Between a robot's lower shelf and its deck, 98 mm higher, this part stands upright and lengthwise beside the motor and keeps the bay from racking. Measured from the robot's middle, it may begin at 30 mm and ends against a cross wall at 133 mm. Shelf (4 mm thick) and deck (6 mm) each have a slot for it, 24.2 x 4.2 mm, centred at 80 mm. Motor and supply leads must cross it between 94 and 110 mm along, and 40 to 68 mm above the shelf. About 5 kg sits on the deck, and a 5 g knock along the robot gives each of the two webs some 125 N at the top edge. Two are needed for the yearly robot.

Racking is a shear load in one plane, so a thin upright sheet suits it: 4 mm phenolic laminate, routed, 101 x 98 mm, and bonded along its edges to shelf, wall and deck.

One 24 mm tab at top and bottom locates it while the glue sets. The lower tab is 4 mm long and the upper one 6, so both end flush with the plates they enter. A 3.2 mm relief beside each tab's root lets the edge seat flat.

The leads get a window of 38 x 48 mm with 8 mm corners, large enough to pass them with their bends. It lies toward the cross wall, which leaves a 56 mm wide strip of sheet on the other side. That strip alone takes 125 N over the window's height with 1.4 MPa in bending, and gives by about 0.02 mm, mostly in shear. The opening costs the web over a quarter of its stiffness, but what is left is ample.

The model, in FreeCAD:

```python
"""Bay web. Keeps the bay square.
Drawn flat: x runs along the robot from its middle, y is the height above the ground, with the shelf's top at 122, and z is the thickness."""

import FreeCAD as App
import Part
from FreeCAD import Vector

PLATE, DECK_T = 4, 6  # chassis laminate; the deck is two diameters thick for its M3 threads
CUTTER = 3  # router bit, which sets the reliefs in corners
SHELF_Z, DECK_Z = 118, 220  # undersides
BAY_X = 133
BAY_GAP = 28
TAB = 24
WEB_TABS = (80,)
Z = Vector(0, 0, 1)


def block(x, y, z, radius=0):
    """A box between the given limits, with its upright edges rounded to radius."""
    (x0, x1), (y0, y1), (z0, z1) = sorted(x), sorted(y), sorted(z)
    box = Part.makeBox(x1 - x0, y1 - y0, z1 - z0, Vector(x0, y0, z0))
    if radius:
        box = box.makeFillet(radius, [e for e in box.Edges if e.BoundBox.ZLength > (z1 - z0) / 2])
    return box


def tabs(shape, middles, edge, length):
    """Tabs on the edge at y = edge, with a relief beside each root."""
    for x in middles:
        tab = block((x - TAB / 2, x + TAB / 2), (edge, edge + length), (0, PLATE))
        shape = shape.fuse(tab).removeSplitter()
        for s in (-1, 1):
            at = Vector(x + s * (TAB / 2 + 1.5), edge, 0)
            relief = Part.makeCylinder((CUTTER + 0.2) / 2, PLATE, at, Z)
            relief.rotate(at, Z, 90 if length > 0 else -90)  # keeps the seam out of the material
            shape = shape.cut(relief)
    return shape


web = block((BAY_GAP + 4, BAY_X), (SHELF_Z + PLATE, DECK_Z), (0, PLATE))
web = tabs(web, WEB_TABS, SHELF_Z + PLATE, -PLATE)
web = tabs(web, WEB_TABS, DECK_Z, DECK_T)
web = web.cut(block((88, 126), (156, 204), (0, PLATE), 8))  # for the motor's leads

result = web
Part.show(result)
```
